A sheet hood covers the driven wheels of a rail cart, and this piece closes its near side. Take the axle as datum, and distances across from the cart's middle. The hood's skin ends 290 mm across; its outline starts 220 mm behind the axle and 69 mm up, climbs to 178 mm up at 70 mm behind, runs level, rounds a 130 mm nose and drops 145 mm ahead to 58 mm below the axle. A wheel of 100 mm radius, 115 mm at its flange, turns inside on a rail 30 mm high, and its hub, 60 mm in radius, reaches 288 mm across. Between the rails lie sensor flags 8 mm high and a cable trough, 60 mm wide and as high as the rails, on feet 15 mm high; it ends short of the front stop. The wheel beam is an H section, 120 mm high and wide, open at its front end 130 mm ahead of the axle. Its top lies 60 mm above the axle, from 295 mm across outward, with two M8 threads at 318 mm, 130 mm behind and 30 mm ahead of the axle. Fingers must not reach the wheel from the front, and the hood has to lift off. Twelve a year.

The outline follows the skin, once that comes down as asked below, so the two meet edge to edge and can be welded all along. Sheet of 3 mm in S235 is enough for a cover that carries nothing.

Over the hub and behind it, the cheek stops 66 mm above the axle, just over the beam. Ahead of it, an apron reaches down to 92 mm below the axle and covers the front of the wheel's side. It begins 65 mm ahead of the axle, since the hub reaches 60 mm and passes only 2 mm inside the cheek. The sheet itself ends at 293 mm across, so the apron slips down inside the beam with 2 mm to spare.

With its lower edge 58 mm below the axle, the hood would hang 42 mm over the rail and 72 mm over the floor, and fingers would reach the wheel from the front. So the apron runs 34 mm further down, to 8 mm over the rail, and the skin's designer is asked to bring the skin down with it. Under the skin, in line with the beam's end, a stiff rubber strip has to hang to 5 mm over the floor, out to the cheeks' outer faces. It is cut out round the rails, to 8 mm over the floor in the way of the flags, which it just brushes, and to 17 mm over the floor in the way of the trough's feet. For the trough it is only slit, at the two walls: a tongue of it hangs in the channel, which is empty ahead of the cart, and closes the way where the trough ends. ISO 13857 asks for 20 mm from a gap of up to 8 mm to the wheel, and for 120 mm from one of up to 20 mm; the wheel lies at least 30 mm behind the low gaps, and 130 mm to the side of the cut-outs for the feet.

A hand in the beam's open end would still find the wheel behind the apron, 65 mm in, and so would a hand under the beam, which lies 70 mm over the floor. The wheel beam's designer is asked for a plate 56 mm wide and 100 mm high, flush in that end between the beam's inner edge and its web, and for a second rubber strip, 120 mm wide, from the underside of that end to 5 mm over the floor. The cheek alone doesn't keep fingers out: the cart must not run until skin and beam have these parts.

One bend turns a foot outward, 220 mm long and 42 mm wide, onto the beam's top. Its two holes are 11 mm for M8 screws, because a welded sheet hood never comes out exactly to size. With the screws out on both sides, the hood lifts straight up.

The model, in build123d:

```python
"""Near cheek. x runs forward from the cart's middle, with the axle at 1785; y runs up from the floor, with the axle at 130; z runs outward from the skin's end, 290 across."""

from functools import cache
from build123d import *

RAIL_H = 30
WHEEL_D = 200
AXLE_Z = RAIL_H + WHEEL_D / 2
BEAM_H = 120
BEAM_TOP = AXLE_Z + BEAM_H / 2
HOOD_T, HOOD_W = 3, 580
HOOD_REAR, HOOD_KNEE, HOOD_FRONT = 1565, 1715, 1930
HOOD_LOW, HOOD_EAVE, HOOD_TOP = 38, 199, 308  # the lower edge passes 8 over the rails, to keep fingers out; the skin has to match
HOOD_NOSE_R = 130
HOOD_KNEE_R = 30
HOOD_BEND_R = 3
HOOD_FOOT_X, HOOD_FOOT_L, HOOD_FOOT_W, HOOD_SCREWS, HOOD_SCREW_Y = 1735, 220, 42, 160, 318
HOOD_APRON = 80  # the apron's length, back from the hood's front; there the cheek reaches down inside the wheel beam
CLEAR = {5: 5.5, 6: 6.6, 8: 9, 10: 11, 12: 13.5, 18: 19}  # ISO 273 clearance holes
HOOD_FOOT_LINE = [(HOOD_FOOT_W, BEAM_TOP), (0, BEAM_TOP), (0, HOOD_EAVE)]


def folded_section(line, radii, thickness):
    """Sheet along an outside line that turns right at each corner, with these inside radii."""
    outer = [Vector(p) for p in line]
    normals = [(b - a).normalized().rotate(Axis.Z, -90) for a, b in zip(outer, outer[1:])]
    inner = [p + (m + n) * (thickness / (1 + m.dot(n))) for p, m, n in zip(outer, normals[:1] + normals, normals + normals[-1:])]
    with BuildSketch() as section:
        Polygon(*[(p.X, p.Y) for p in inner + outer[::-1]], align=None)
        for outside, inside, radius in zip(outer[1:], inner[1:], radii):
            fillet(section.vertices().sort_by_distance(inside)[0], radius)
            fillet(section.vertices().sort_by_distance(outside)[0], radius + thickness)
    return section.sketch


def cheek_outline():
    with BuildSketch() as cheek:
        root, apron = BEAM_TOP + HOOD_T + HOOD_BEND_R, HOOD_FRONT - HOOD_APRON
        Polygon((HOOD_FRONT, HOOD_LOW), (HOOD_FRONT, HOOD_TOP), (HOOD_KNEE, HOOD_TOP), (HOOD_REAR, HOOD_EAVE), (HOOD_REAR, root), (apron, root), (apron, HOOD_LOW), align=None)
        fillet(cheek.vertices().sort_by_distance((HOOD_FRONT, HOOD_TOP, 0))[0], HOOD_NOSE_R)
        fillet(cheek.vertices().sort_by_distance((HOOD_KNEE, HOOD_TOP, 0))[0], HOOD_KNEE_R + HOOD_T)
        fillet(cheek.vertices().sort_by_distance((HOOD_FRONT, HOOD_LOW, 0))[0], HOOD_BEND_R + HOOD_T)
    return cheek.sketch


@cache
def make_near_cheek():
    with BuildPart() as cheek:
        extrude(cheek_outline(), amount=HOOD_T, dir=(0, 0, 1))
        with BuildSketch(Plane.ZY.offset(-HOOD_FOOT_X)):
            add(folded_section(HOOD_FOOT_LINE, [HOOD_BEND_R], HOOD_T))
        extrude(amount=HOOD_FOOT_L / 2, both=True)
        with Locations(Plane((HOOD_FOOT_X, BEAM_TOP, HOOD_SCREW_Y - HOOD_W / 2), x_dir=(1, 0, 0), z_dir=(0, 1, 0))), GridLocations(HOOD_SCREWS, 0, 2, 1):
            Hole(CLEAR[10] / 2)
    return cheek.part


result = make_near_cheek()
```
